- Closes the underside of a small drone's folding arm and keeps its motor and rotor gears in mesh.
- Datum: rotor axis; u outward; ground z = 0. The upper half meets it at z = 24, and a gear cover at z = 18.5.
- Motor can: 8.5 mm, steel, at u = -10.5. Bearing tower of the upper half: 6.8 mm, plastic, at u = 0, ending at z = 18.4. The gears lie below z = 18, module 0.3, and need the 10.5 mm between axes held to about 0.06 mm.
- Hinge post: 5.6 mm at u = -38. The arm's underside there is at z = 19.5.
- Screw spigot of the upper half: 3.1 mm at u = -19, ending at z = 19.5. A 1.4 mm screw runs into it from below, through the gear cover and this part.
- A spring nose with 55° flanks presses up with about 8.5 N, 4.7 mm from the hinge on the body's side. The arm must click when open and when folded by 130°. The same part serves arms that fold left and right.
- Two 0.7 mm motor leads run through the arm and past the post, and must not be cut or tugged at the motor.
- 600,000 a year.

The gears' centre distance is the hard demand, so a single piece should set it. Two sleeves joined by a bridge press over the can and the bearing tower from z = 18.5 to 21.2, just above the gears. Their bores are 8.41 and 6.77 mm. The can's sleeve is stretched by about 1.1 %, roughly 24 MPa in ABS. That is bearable, but it is a standing stress that needs a life test.

The hub turns on the post with a 5.95 mm bore. Its underside has three notches, at 0° and 130° to either hand, so one mould serves every corner. The floor is thickened to 1.65 mm there, which leaves about 1.1 mm over the notches.

Two 1.5 mm pegs stand 0.65 mm apart, 11 mm from the hinge, to pinch the leads. They squeeze them by only 0.05 mm, which the usual spread of the gap or of the lead's diameter can use up, so by themselves they could let a pull through to the motor. A dab of hot melt, about 4 mm across and 3 mm high, therefore locks the leads to the pegs and the floor. It is laid between the pegs while the halves are held about 10 mm apart, and the leads are pressed down into it with a blunt pin until it sets. Merely pulled straight, they would pass above the pegs, since they enter the arm beside the motor at z = 27, some 14 mm from the pegs, and must come down to about z = 23. To reach between the open halves each needs √(14² + 14²) − √(14² + 4²) = about 5 mm of slack, which is tucked into the hollow arm, clear of the joint, as it is closed. Each lead has π × 0.7 × 4 = 8.8 mm² in the melt, which at a cautious 0.5 MPa holds about 4 N. The motor must be ordered with PVC-covered leads, since hot melt hardly grips silicone. The hub's rim and shoulders are cut down by 2.1 mm from the joint, so no wall meets the leads as the arm swings.

CAD program (build123d, mm):

```python
"""Arm lower."""

import math
from functools import cache
from build123d import *

WALL = 1.0
DRAFT = 1.0
SHUT_OFF = 3.0  # draft of a window's edge, where a mould's halves shut on each other
ROUND = WALL / 2  # of the inside corners
SLIP = 0.2
TIGHT = 0.09  # of a press fit in a moulding, on the diameter
PEG_D = 1.5
SEAM = 24  # where the arm's two halves meet
ARM_LENGTH = 38
FOLD = 130  # until the pod lies by the flank
SMALL = dict(clear=1.6, pilot=1.0, head=3.0, boss=3.1)
BEAM_H, BEAM_HALF, BEAM_TAPER, BEAM_BEVEL = 4.5, 7.3, 0.028, 1.5
BEAM_KNEE, BEAM_LEAN = 2.2, 0.06  # where the bevel starts, and how far the flank has leant in there
HUB_R, SHOULDER_U = 6.2, -1
LOWER_POST = 5.6
MOTOR_LEAD, LEAD_CLIP_U, LEAD_WINDOW_U, LEAD_WINDOW_DEPTH = 0.7, 11, 1.5, 2.1
LEAF = dict(flank=55, t=1.3, tip_t=1.0, half=4.5, guide=-10.9, rib=-13, tail=-25, peg_u=-22.5, peg_v=2.6, nose_r=4.7, preload=0.3)
NOTCH_Z = SEAM - BEAM_H + 0.52
POD_U = 3
POD_FLOOR, COVER_SEAM, POD_TOP = 13, 18.5, 34
POD = {POD_FLOOR: (13.6, 12), COVER_SEAM: (14.4, 12.8), SEAM: (14.7, 13.2), 27.5: (14.1, 12.65), 31: (12.6, 11.4), POD_TOP: (10.1, 9.5)}
EAR_U = -19
BEAM_GROOVE = (-29.5, -24)
MOTOR_U = -10.5
MOTOR_D = 8.5
SLEEVE_TOP = 21.2  # of the sleeves that hold motor and lower bush at the gears' centre distance
TOWER_D = 6.8
TOWER_TIGHT = 0.03  # of the sleeve on the tower, which the bush inside it swells and tightens further


def lean(height, angle=DRAFT):
    return abs(height) * math.tan(math.radians(angle))


def peg(x, y, root, tip, d, draft=0.6, lead=0.0, mouth=0.0):
    """A round post or core pin, d across at its tip and drafted toward its root; lead chamfers a post's tip, mouth a hole's entry."""
    r, wide, way = d / 2, d / 2 + lean(tip - root, draft), math.copysign(1, tip - root)
    start = [(wide + mouth, root), (wide, root + way * mouth)] if mouth else [(wide, root)]
    end = [(r, tip - way * lead), (r - lead, tip)] if lead else [(r, tip)]
    with BuildPart() as part:
        with BuildSketch(Plane.XZ):
            Polygon((0, root), *start, *end, (0, tip), align=None)
        revolve(axis=Axis.Z)
    return part.part.moved(Pos(x, y, 0))


def block(x0, x1, y0, y1, root, tip, angle=DRAFT):
    """A rib or pocket with these sides at its tip, drafted toward its root."""
    with BuildPart() as part:
        with Locations(((x0 + x1) / 2, (y0 + y1) / 2, (root + tip) / 2)):
            Box(abs(x1 - x0), abs(y1 - y0), abs(tip - root))
        if angle:
            draft(part.faces().filter_by(Axis.Z, reverse=True), Plane.XY.offset(tip), math.copysign(angle, tip - root))
    return part.part


def stacked(*levels, ruled=True):
    """A loft through (z, sketch) levels."""
    with BuildPart() as part:
        loft([Pos(0, 0, z) * sketch for z, sketch in levels], ruled=ruled)
    return part.part


def beam_half(s):
    """Half the beam's width at s from the pivot."""
    return BEAM_HALF - BEAM_TAPER * s


def pod_outline(z, inset=0.0):
    with BuildSketch() as sketch:
        with Locations((POD_U, 0)):
            Ellipse(POD[z][0] - inset, POD[z][1] - inset)
    return sketch.sketch


def nose_outline(centre, r):
    """A tongue that runs inward from the pod and ends round."""
    with BuildSketch() as sketch:
        with BuildLine():
            ThreePointArc((centre, r), (centre - r, 0), (centre, -r))
            Polyline((centre, -r), (-4, -r), (-4, r), (centre, r))
        make_face()
    return sketch.sketch


def beam_outline(inset, end):
    u0, s1 = SHOULDER_U - ARM_LENGTH + end, ARM_LENGTH - 6
    w0, w1 = beam_half(SHOULDER_U) - inset, beam_half(s1) - inset
    with BuildSketch() as sketch:
        Polygon((u0, -w0), (-6, -w1), (-6, w1), (u0, w0), align=None)
    return sketch.sketch


@cache
def beam(way, wall=0.0):
    """Half the bevelled beam with its hub, or the room in it."""
    knee, top = BEAM_KNEE - 0.3 * wall, BEAM_H - wall
    bevel = BEAM_BEVEL * (top - knee) / (BEAM_H - BEAM_KNEE)
    with BuildPart() as part:
        add(stacked((SEAM - way * wall, beam_outline(wall, wall)), (SEAM + way * knee, beam_outline(wall + BEAM_LEAN, wall + lean(knee, SHUT_OFF))),
                    (SEAM + way * top, beam_outline(wall + BEAM_LEAN + bevel, wall + lean(top, SHUT_OFF)))))
        add(peg(-ARM_LENGTH, 0, SEAM - way * wall, SEAM + way * top, 2 * (HUB_R - wall - 0.12), 1.5))
        if wall == WALL and way > 0:
            fillet(part.edges().group_by(Axis.Z)[-1], ROUND)
    return part.part


def detent_ridge(z, half):
    """A notch for the spring's nose, z high at its tip; drawn about the pivot, on the side of the body."""
    r = LEAF["nose_r"]
    with BuildPart() as part:
        with BuildSketch(Plane.YZ.offset(-r)):
            foot = 0.2 + 1.2 / math.tan(math.radians(LEAF["flank"]))
            Polygon((-foot, z - 1.2), (foot, z - 1.2), (0.2, z), (-0.2, z), align=None)
        extrude(amount=half, both=True)
    return part.part


def detent_notches():
    """One for the open arm, and one for each way of folding, so that one arm serves all four corners."""
    return [Pos(-ARM_LENGTH, 0) * Rot(0, 0, a) * detent_ridge(NOTCH_Z, 0.9) for a in (0, FOLD, -FOLD)]


@cache
def wire_slit():
    """The hub's rim and both shoulders are cut away, so that no wall meets the leads at any angle of the fold."""
    return block(-ARM_LENGTH - HUB_R - 1, -ARM_LENGTH + LEAD_WINDOW_U, -BEAM_HALF - 1, BEAM_HALF + 1, SEAM + 1, SEAM - LEAD_WINDOW_DEPTH, SHUT_OFF)


@cache
def lower_arm_hull(wall=0.0):
    with BuildPart() as part:
        add(stacked((COVER_SEAM - wall, pod_outline(COVER_SEAM, wall)), (SEAM + wall, pod_outline(SEAM, wall))))
        add(beam(-1, wall))
    return part.part


@cache
def make_arm_lower():
    bottom = SEAM - BEAM_H
    with BuildPart() as room:
        add(lower_arm_hull(WALL))
        add([block(-ARM_LENGTH - HUB_R, -ARM_LENGTH + 5.8, -8, 8, bottom, bottom + 1.65), block(-ARM_LENGTH, EAR_U - 3, -8, 8, bottom, bottom + 1.3)], mode=Mode.SUBTRACT)  # thicker over the notches and the groove
    with BuildPart() as part:
        add(lower_arm_hull())
        add(stacked((COVER_SEAM, nose_outline(EAR_U + 1.6, 5.3)), (bottom + 1, nose_outline(EAR_U + 1.6, 5.45))))
        add(room.part, mode=Mode.SUBTRACT)
        # The bridge's two sleeves are pressed over the can and the lower bush's tower, just above the gears, and set their centre distance
        with BuildSketch(Plane.XY.offset(COVER_SEAM)):
            half = [(MOTOR_U - 2, 5.1), (MOTOR_U + 0.8, 5.3), (-6.8, 8.7), (-4.5, 10.3), (-1.5, 3.8)]
            Polygon(*((u, -v) for u, v in half), *half[::-1], align=None)
        extrude(amount=1.2)
        sleeves = ((MOTOR_U, MOTOR_D, TIGHT), (0, TOWER_D, TOWER_TIGHT))
        add([*(peg(u, 0, COVER_SEAM, SLEEVE_TOP, d + 1.9 * WALL) for u, d, tight in sleeves), block(MOTOR_U, 0, -2, 2, COVER_SEAM, SLEEVE_TOP - 0.2)])
        add([peg(u, 0, SLEEVE_TOP, COVER_SEAM - 1, d - tight, 0, mouth=0.3) for u, d, tight in sleeves], mode=Mode.SUBTRACT)
        add([peg(-ARM_LENGTH + LEAD_CLIP_U, s * (MOTOR_LEAD - 0.05 + PEG_D) / 2, bottom + 1, SEAM + 0.3, PEG_D, 0, lead=0.3) for s in (1, -1)])  # pinch the leads, which a dab of hot melt locks here before the arm is closed
        add(peg(-ARM_LENGTH, 0, bottom, SEAM, LOWER_POST + 0.35, 0, mouth=0.25), mode=Mode.SUBTRACT)
        add([peg(EAR_U, 0, SEAM, COVER_SEAM + 1, SMALL["boss"] + SLIP, 0), peg(EAR_U, 0, SEAM, COVER_SEAM - 1, SMALL["clear"], 0), wire_slit()], mode=Mode.SUBTRACT)
        add(detent_notches(), mode=Mode.SUBTRACT)
        add(block(*BEAM_GROOVE, -0.9, 0.9, bottom - 1, bottom + 0.2), mode=Mode.SUBTRACT)
    return part.part


result = make_arm_lower()
```
